A steering gearmotor has to hang upright from the underside of a cart's shelf plate, shaft down. Take its shaft axis and that underside as datum. The gearbox face belongs 35 mm below. It has a 22 mm pilot, 2 mm high, and four M3 threads on a 28 mm circle. The gearbox is 36 mm in diameter for 27 mm; above it the motor is 42.3 mm square and passes through a window in the plate, 54 mm along the cart and 47 across. A belt 51 mm below the plate pulls forward with up to 250 N, and its tension must be adjustable by 3 mm either way. A light finger guard also hangs here, on two small screws 23 mm ahead of the axis and 8 mm to each side. One a year is needed.

The belt's pull acts 51 mm below the plate, 250 N x 51 mm = 12.8 Nm. A hat-shaped bracket takes it well if its two side walls run along the belt, because they are then loaded edgewise. With 3 mm sheet and 56 mm of length the stress in them is only about 4 MPa.

I laser cut it from 5052-H32, which bends at an inside radius of 3 mm. The walls are 54 mm apart inside, so the 42.3 mm motor has room. The floor is 35 mm below the plate and has a 22.3 mm hole for the pilot, four 3.4 mm holes for the gearbox and two for the guard.

The rims reach 58 mm to each side. Each has two slots of 4.5 x 10.5 mm along the belt, for M4 screws. They let the whole bracket slide 3 mm either way to tension the belt.

The part in CadQuery (millimetres):

```python
"""Motor cradle. A hat under the shelf; its slots tension the belt.

The origin is on the shaft axis at the gearbox face; the shelf's underside is z = 35, and x runs to the rear.
"""

import cadquery as cq

GRID = 40
HALF = GRID / 2
CLEAR = {2: 2.4, 3: 3.4, 4: 4.5, 5: 5.5, 6: 6.6, 8: 9}
SHELF_RAIL_Z = 260
SHELF_Z = SHELF_RAIL_Z + HALF
MOTOR_Z = 245
MOTOR_CIRCLE = 28
MOTOR_PILOT = 22
CRADLE_T, CRADLE_R, CRADLE_W, CRADLE_IN, CRADLE_OUT, CRADLE_SCREWS, CRADLE_SLOT = 3, 3, 56, 27, 58, (15, 48), 6
GUARD_SCREWS = [(-23, -8), (-23, 8)]


def mirrored(half):
    """The corners of one half, followed by their twins across the second axis."""
    return [*half, *[(-c[0], *c[1:]) for c in reversed(half)]]


CRADLE_H = SHELF_Z - MOTOR_Z

t, big = CRADLE_T, CRADLE_R + CRADLE_T
half = [
    (CRADLE_IN, 0, CRADLE_R),
    (CRADLE_IN, CRADLE_H, big),
    (CRADLE_OUT, CRADLE_H),
    (CRADLE_OUT, CRADLE_H - t),
    (CRADLE_IN + t, CRADLE_H - t, CRADLE_R),
    (CRADLE_IN + t, -t, big),
]
outline = mirrored(half)

cradle = cq.Workplane("YZ").polyline([c[:2] for c in outline]).close().extrude(CRADLE_W / 2, both=True)
# a third number rounds that corner
for y, z, radius in (c for c in outline if len(c) > 2):
    cradle = cradle.edges(cq.selectors.NearestToPointSelector((0, y, z))).fillet(radius)

cradle = (
    cradle.copyWorkplane(cq.Workplane("XY"))
    .pushPoints([(0, 0)])
    .hole(MOTOR_PILOT + 0.3)
    .polarArray(MOTOR_CIRCLE / 2, 45, 360, 4)
    .hole(CLEAR[3])
    .pushPoints(GUARD_SCREWS)
    .hole(CLEAR[3])
    .copyWorkplane(cq.Workplane("XY", origin=(0, 0, CRADLE_H)))
    .rarray(2 * CRADLE_SCREWS[0], 2 * CRADLE_SCREWS[1], 2, 2)
    .slot2D(CLEAR[4] + CRADLE_SLOT, CLEAR[4])
    .cutBlind(-t)
)

result = cradle
```
